The hollow base of a 25 kg bench machine holds mains wiring and must be shut from below. Design that closing panel, for 200 machines a year. The machine may not exceed 30 kg, so keep it light, and service staff must be able to take it off.

Origin: middle of the base's front edge; y runs back. The base is 680 x 570, with 10 mm wide bars round the edge. The bars have M3 threads at x = 0 and ±167.5 on y = 5 and 565, and at y = 15, 285 and 555 on x = ±335.

Four rubber feet sit below the panel at x = ±222, y = 70 and 500. An M5 screw joins each through the panel to a post that carries the deck. An M4 earth screw goes at x = -20, y = 440.

The posts stand right above the feet, so the machine's weight, about 61 N a foot, only squeezes the panel. It has no load to span, and 1.5 mm sheet is enough to keep fingers out.

In 5052 aluminium it weighs 0.678 x 0.568 x 0.0015 x 2,680 = 1.5 kg. Steel of that thickness would weigh about 4.5 kg, a poor use of the allowance.

It stays flat: a laser cuts the outline and every hole, and nothing needs folding. The panel is 678 x 568 mm, 1 mm inside the base all round, so its edge does not stick out where people grip. Corners have a 3 mm radius.

Twelve 3.4 mm holes meet the bars' threads, which allows a little error over this length. Four 5.5 mm holes take the feet's screws and one 4.5 mm hole the earth screw.

The model, in FreeCAD:

```python
"""Floor."""

import FreeCAD as App
import Part
from FreeCAD import Vector


def both(v):
    return -v, v


def grid(xs, ys, zs):
    """Every point with one of these x, y and z."""
    xs, ys, zs = (v if isinstance(v, (list, tuple, range)) else [v] for v in (xs, ys, zs))
    return [(x, y, z) for x in xs for y in ys for z in zs]


def row(count, pitch):
    return [(k - (count - 1) / 2) * pitch for k in range(count)]


CLEAR = {2.5: 2.9, 3: 3.4, 4: 4.5, 5: 5.5}
BASE_W = 680
BASE_D = 570
BAR_T = 10
FOOT = dict(at=grid(both(222), (70, 500), 0))  # each under a post that the deck rests on
BAR_X, BAR_Y = (BASE_W - BAR_T) / 2, (BAR_T / 2, BASE_D - BAR_T / 2)
LONG_BAR_SCREWS = row(5, BAR_X / 2)
SIDE_BAR_SCREWS = row(5, 135)
FLOOR = dict(t=1.5, inset=1, long_screws=LONG_BAR_SCREWS[1:-1], side_screws=SIDE_BAR_SCREWS[::2], earth=(-20, 440))  # shuts the mains wiring in
FLOOR_SCREWS = grid(FLOOR["long_screws"], BAR_Y, 0) + grid(both(BAR_X), [BASE_D / 2 + y for y in FLOOR["side_screws"]], 0)


def disc(d, zs, at=((0, 0),)):
    return [Part.makeCylinder(d / 2, max(zs) - min(zs), Vector(x, y, min(zs))) for x, y, *_ in at]


floor = Part.makeBox(
    BASE_W - 2 * FLOOR["inset"],
    BASE_D - 2 * FLOOR["inset"],
    FLOOR["t"],
    Vector(-BASE_W / 2 + FLOOR["inset"], FLOOR["inset"], 0),
)
corners = [e for e in floor.Edges if abs(e.CenterOfMass.z - FLOOR["t"] / 2) < 1e-6]
floor = floor.makeFillet(3, corners)

holes = disc(CLEAR[3], (0, FLOOR["t"]), FLOOR_SCREWS)
holes += disc(CLEAR[4], (0, FLOOR["t"]), [FLOOR["earth"]])
holes += disc(CLEAR[5], (0, FLOOR["t"]), FOOT["at"])
floor = floor.cut(holes)

result = floor
Part.show(result)
```
